Lower half of a quadcopter's plug-in battery pack. Datum: centre of the pack's seat on the frame, x lengthwise.

- Three cells, 48 x 30 x 6 mm, stacked flat from z = -4. A 0.8 mm board covers their tab end, toward -x, with 0.6 mm of solder behind it.
- Frame recess: x -21.3 to 30.3, y ±16.2, 5.3 deep.
- Frame slots, 7.4 x 3.4 mm, at (24.5, 14.4) and (-25.5, -13.8), free to z = -25 and -14.
- Upper shell, bonded on: 66.4 x 32 mm inside, roof at z = 16.3. Its end walls swing inward to unlatch. Ribs inside it end at z = 4, on top of the socket board, and take the push of the plug.
- Socket board: x -30.4 to -21.3, y -9.6 to 15.7, underside z = 2.4. It must float 0.3 mm sideways; its connectors hang below, between y = -7.8 and 13.8.
- Latches enter the frame 7.7 mm before the pack is home, the plug 7 mm. The pack must already be lined up by then.
- 120 a year; handled by pupils.

Lining up comes first. Two blades of 7 x 3 mm grow from the floor into the frame's slots with 0.2 mm of play a side. Their points reach 22 and 13 mm below the seat, so both are in before latches and plug arrive. The long one stands at the end away from the plug, where its friction helps to keep the pack level.

The cells lie in a tray 31.8 mm wide with 0.8 mm walls and a 1 mm bottom, which leaves them 0.2 mm across. It sinks 5 mm into the recess. The walls rise 3 mm above the seat, inside the upper shell, with 0.1 mm a side for the bond. At x = 30 an end wall goes up to the roof and keeps the moving latch wall off the cells.

Beyond the tab end, a cage holds the socket board with 0.3 mm of play round it and 0.5 mm below. It is open in the middle for the connectors.

Sintered PA12 gives blades, thin walls and cage in one tough piece, without a mould.

CAD program (CadQuery, mm):

```python
"""Battery floor."""

import cadquery as cq

FOOT_H = 8
BASE_T = 4
BAY_H = 20
TOP_T = 3.5
Z_ARM = FOOT_H
Z_BASE = Z_ARM - BASE_T
Z_TOP = Z_ARM + BAY_H
Z_DECK = Z_TOP + TOP_T
BOSS_TOP = 3.6
BOARD_T = 1.6
SPACER_T = 0.5
Z_PDB = Z_BASE + BOSS_TOP + SPACER_T
Z_PILLAR = Z_PDB + BOARD_T
XT_X = -25.5
XT_L = 15.6
XT_MALE_H = 16
XT_FEMALE_H = 7.7
Z_SOCKET = Z_PILLAR + XT_MALE_H + 0.5  # the pack seats on the plate before the plug bottoms
CASE_L = 70
CASE_W = 34
CASE_H = 17.5
CASE_CORNER = 5
ROOF_T, SIDE_T, END_T, FLOOR_PLAY = 1.2, 1, 1.8, 0.1
CELL_L = 48
CELL_W = 30
CELL_T = 6
CELLS = 3
TAB_BOARD_T = 0.8
SOLDER_ROOM = 0.6
BELLY_TO, BELLY_H, BELLY_WALL, BELLY_FLOOR, BELLY_LAP, BELLY_EDGE = 30, 5, 0.8, 1, 3, 0.6  # the floor sinks into the top plate
GUIDE_L = 7
GUIDE_T = 3
GUIDE_TIP = 3
GUIDE_POINT = (3, 1.2)
CARRIER_X, CARRIER_Y, FLOAT, FLOAT_DOWN = (-30.4, -21.3), (-9.6, 15.7), 0.3, 0.5  # the socket's board floats, so that the XT60 never cocks
PH_Y = 11.5
PH_W = 4.5
BELLY_W = CASE_W - 2 * (SIDE_T + FLOOR_PLAY)
CELL_FROM, CELL_Z = BELLY_TO - BELLY_WALL - CELL_L, BELLY_FLOOR - BELLY_H
TAB_FACE = CELL_FROM - TAB_BOARD_T
BELLY_FROM = TAB_FACE - SOLDER_ROOM - BELLY_WALL
CARRIER_Z = Z_SOCKET + XT_FEMALE_H - Z_DECK
CARRIER_TOP = CARRIER_Z + BOARD_T
GUIDES = [(24.5, (BELLY_W - GUIDE_T) / 2, CELL_Z, -19), (XT_X, -13.8, 0, -10)]


def span(x0, x1, y0, y1, z, height, corner=0.0):
    """A block between those lines, from z up."""
    block = (
        cq.Workplane("XY", origin=((x0 + x1) / 2, (y0 + y1) / 2, z))
        .rect(abs(x1 - x0), abs(y1 - y0))
        .extrude(height)
    )
    return block.edges("|Z").fillet(corner) if corner else block


def frustum(lower, upper, height):
    return cq.Workplane("XY").rect(*lower).workplane(offset=height).rect(*upper).loft()


def belly(grow, z, height):
    return span(
        BELLY_FROM - grow, BELLY_TO + grow, -BELLY_W / 2 - grow, BELLY_W / 2 + grow,
        z, height, BELLY_WALL + FLOOR_PLAY + grow,
    )


def case_inside(height, play=0.0):
    x, y = CASE_L / 2 - END_T - play, CASE_W / 2 - SIDE_T - play
    return span(-x, x, -y, y, 0, height, CASE_CORNER - SIDE_T - play)


inside, side = CASE_H - ROOF_T, BELLY_W / 2
(x0, x1), (y0, y1) = CARRIER_X, CARRIER_Y

# its walls lap inside the case, where they are bonded
floor = belly(0, -BELLY_H, BELLY_H + BELLY_LAP).faces("<Z").edges().chamfer(BELLY_EDGE)

# the end wall guards the cells from the latch, and stops on the roof
floor = floor.union(span(BELLY_TO - BELLY_WALL, BELLY_TO, -CELL_W / 2, CELL_W / 2, 0, inside))

# air passes over it
gap = inside - CELL_Z - CELLS * CELL_T
floor = floor.cut(
    cq.Workplane("XY", origin=(BELLY_TO, 0, inside - gap))
    .box(4 * BELLY_WALL, CELL_W - 8, gap, centered=(True, True, False))
)

# cage of the socket's board
cage = case_inside(CARRIER_TOP, FLOOR_PLAY).intersect(
    span(x0 - FLOAT - BELLY_WALL, BELLY_FROM + BELLY_WALL, -side, side, 0, CARRIER_TOP)
)
floor = floor.union(cage)

# room for the cells, with two ledges that keep the tab board's solder off the wall
room = belly(-BELLY_WALL, CELL_Z, CASE_H)
for way in (1, -1):
    room = room.cut(
        span(BELLY_FROM, TAB_FACE - FLOOR_PLAY, way * (CELL_W / 2 - 1.2), way * side, CELL_Z, CASE_H)
    )
floor = floor.cut(room)

floor = floor.cut(
    span(x0 - FLOAT, x1 + FLOAT, y0 - FLOAT, y1 + FLOAT, CARRIER_Z - FLOAT_DOWN, CASE_H)
)
floor = floor.cut(
    span(-CASE_L / 2, x1 + FLOAT, -XT_L / 2 - FLOAT, PH_Y + PH_W / 2 + 2 * FLOAT, 0, CASE_H)
)

for x, y, root, end in GUIDES:
    floor = floor.union(
        cq.Workplane("XY", origin=(x, y, end))
        .box(GUIDE_L, GUIDE_T, root - end, centered=(True, True, False))
    )
    floor = floor.union(
        frustum(GUIDE_POINT, (GUIDE_L, GUIDE_T), GUIDE_TIP).translate((x, y, end - GUIDE_TIP))
    )

result = floor
```
